Design the insulating body of an IEC 60320 C19 outlet, 230 V and 16 A, for a rack power strip. Datum: the outlet's centre on the strip's front face, x along the strip, y across.

It goes in from the front through a 29.6 x 37.6 mm window in 1.2 mm steel with 0.07 mm of coat on each face. Nothing can be fastened from behind. Keep within 20.7 mm of the centre in x and 21 mm in y, and clear of a light pipe with a 3.2 mm head at x 21 or -21, y -20.5.

The plug's shroud measures up to 26.5 x 34.5 mm. Three contacts stand on a 2 mm cover that closes the back 19 mm behind the face; its pads carry their feet at 17 mm. The feet are 4.7 mm high and fill x 1.15 to 6.85, y ±3.5 to ±12.5 (live, neutral) and x -6.85 to -1.15, y -3 to 6 (earth). The contacts' fingers rise to 15.8 mm above the pads, inside the outlines of the feet.

Pulling a plug takes up to 60 N. Quantity: 16,000 a year.

One moulding in flame-retardant PA6 does it all: flange, well, boss and contact pockets. The well is 27 x 35 mm at its mouth, 0.25 mm a side round the largest shroud, and the boss is 20 x 28 mm with 3.5 mm corners. Draft takes 0.17 mm a side off the well over its 20 mm, which leaves 0.08 mm at the floor, so that is the size to hold in the mould.

A 34 x 40 mm flange stops it in front of the sheet. Behind, two tongues 9 mm wide catch by 0.6 mm. Bending that far strains them 1.5 x 1.1 x 0.6 / 11.55² = 0.7%, which nylon takes easily. With the largest shroud in, they cannot bend far enough to let go. Each needs a slide in the mould and a 1.2 mm slit on either side.

A rib over each contact's foot takes its third of the pull, 20 N. Spare cores in the boss keep the walls even, and the walls have 0.5° of draft. Four 2.5 mm pegs pass through the rear cover and are hot-staked to 4.4 mm heads. Funnels round the pin slots guide the plug in.

The part in CadQuery (millimetres):

```python
"""C19 outlet. The pegs are drawn staked; they are moulded straight and stand 4 mm out of the cover."""

import math
import cadquery as cq

SHEET = 1.2


class C19:  # IEC 60320 C19, sheet J; the well takes a C20 shroud of up to 26.5 x 34.5
    flange, well, boss = (34, 40), (27, 35), (20, 28)
    deep, radius, pin, wall = 20, 3.5, 6, (-3, 3.6)
    earth, neutral, live = (-4, 0, 90), (4, -6.5, -90), (4, 6.5, 90)
    cores = [(4.4, 0, 7.4, 3.4), (-4.2, -8.2, 7.4, 6.8), (-4.2, 9.7, 7.4, 3.8)]


PIN, FLANGE_T, SHELL, FLOOR, DRAFT = 2, 4, 1.1, 1.4, 0.5
OUTLET_BACK, OUTLET_FACE = 19, 2.5  # the depth of the back, and the wall in front of the contacts


class CAP:
    t, pad = 2, 2


class PEG:  # four are hot-staked over each cap
    d, head, high, edge, apart = 2.5, 4.4, 1.1, 2.3, 10


SEAT = OUTLET_BACK - CAP.pad  # the contacts stand on the cap's pads; their tips lie over 5 behind the outlet's face
ROOT_R = 0.5  # inside corners of mouldings


class TONGUE:
    w, slit, top, root, barb = 9, 1.2, SHEET + 0.25, 13, 0.8


class CONTACT:
    t, r, gap, play, foot = 0.8, 1.6, 4.1, 0.15, 4.7


def grown(size, by):
    return size[0] + 2 * by, size[1] + 2 * by


def level(z):
    return cq.Workplane("XY", origin=(0, 0, z))


def keyed(size, radius):
    """An outline with rounded corners."""
    return cq.Sketch().rect(*size).vertices().fillet(radius)


def drafted(size, z, height):
    """A block with the outlet's outline at one of its sizes, narrowing away from z."""
    return level(z).placeSketch(keyed(size, C19.radius)).extrude(height, taper=DRAFT)


def poles(x=0):
    """The places of the contacts, or of a point x along each of them."""
    return [
        cq.Location((px, py, 0), (0, 0, 1), angle) * cq.Location((x, 0, 0))
        for px, py, angle in (C19.earth, C19.neutral, C19.live)
    ]


def pockets():
    """Room for the contacts in an outlet's back, and cores that keep its walls even."""
    # a contact's U-shaped foot, seen from the front
    start, end = C19.wall[0], C19.wall[1] + CONTACT.r + CONTACT.t
    foot_plan = grown((end - start, CONTACT.gap + 2 * CONTACT.t), CONTACT.play)
    room = level(-OUTLET_BACK).pushPoints(poles((start + end) / 2)).rect(*foot_plan)
    for x, y, width, height in C19.cores:
        room = room.moveTo(x, y).rect(width, height)
    room = room.extrude(OUTLET_BACK + FLANGE_T - OUTLET_FACE, taper=DRAFT)

    # a rib on each foot takes the pull of the plug
    rib = grown((3 * CONTACT.t, 2), OUTLET_BACK * math.tan(math.radians(DRAFT)))
    ribs = (
        level(CONTACT.foot - SEAT + OUTLET_BACK)
        .pushPoints(poles(end))
        .rect(*rib)
        .extrude(-OUTLET_BACK, taper=DRAFT)
    )
    return room.cut(ribs)


def with_tongues(body, width, wall):
    """Frees snap tongues in both long walls; they stand on their lower ends and catch behind the sheet."""
    side = width / 2
    inner, outer = TONGUE.w / 2, TONGUE.w / 2 + TONGUE.slit
    for offset in (side + 1, wall + 0.6 - side):
        slit = (
            cq.Workplane("XZ")
            .workplane(offset=offset)
            .polyline([
                (-outer, -TONGUE.root), (-outer, 0), (outer, 0), (outer, -TONGUE.root),
                (inner, -TONGUE.root), (inner, -TONGUE.top), (-inner, -TONGUE.top), (-inner, -TONGUE.root),
            ])
            .close()
            .extrude(-wall - 1.6)
        )
        body = body.cut(slit)
    barb = (
        cq.Workplane("YZ")
        .polyline([
            (side - 0.5, -TONGUE.top), (side - 0.5, -8),
            (side + TONGUE.barb, -2.2), (side + TONGUE.barb, -TONGUE.top),
        ])
        .close()
        .extrude(TONGUE.w / 2, both=True)
    )
    return body.union(barb).union(barb.mirror("XZ"))


shell, floor = grown(C19.well, SHELL), FLANGE_T - C19.deep - FLOOR
well = drafted(C19.well, FLANGE_T, -C19.deep).faces("<Z").edges().fillet(ROOT_R)
boss = drafted(C19.boss, FLANGE_T - C19.deep, C19.deep)

body = (
    level(0)
    .placeSketch(keyed(C19.flange, 1.5))
    .extrude(FLANGE_T, taper=2)
    .union(drafted(shell, 0, floor))
    .cut(well)
    .union(boss)
    .union(drafted(C19.boss, floor, -OUTLET_BACK - floor))
    .cut(pockets())
)

peg_grid = (C19.well[0] + 2 * (SHELL - PEG.edge), PEG.apart, 2, 2)
pegs = level(floor).rarray(*peg_grid).circle(PEG.d / 2).extrude(-OUTLET_BACK - CAP.t - floor, taper=DRAFT)
heads = level(-OUTLET_BACK - CAP.t).rarray(*peg_grid).circle(PEG.head / 2).extrude(-PEG.high)
body = body.union(pegs).union(heads)

# funnels for the pins
funnels = level(FLANGE_T).pushPoints(poles()).rect(C19.pin + 1.1, PIN + 1.1).extrude(-OUTLET_FACE, taper=8)
body = body.cut(funnels)

result = with_tongues(body, shell[1], SHELL)
```
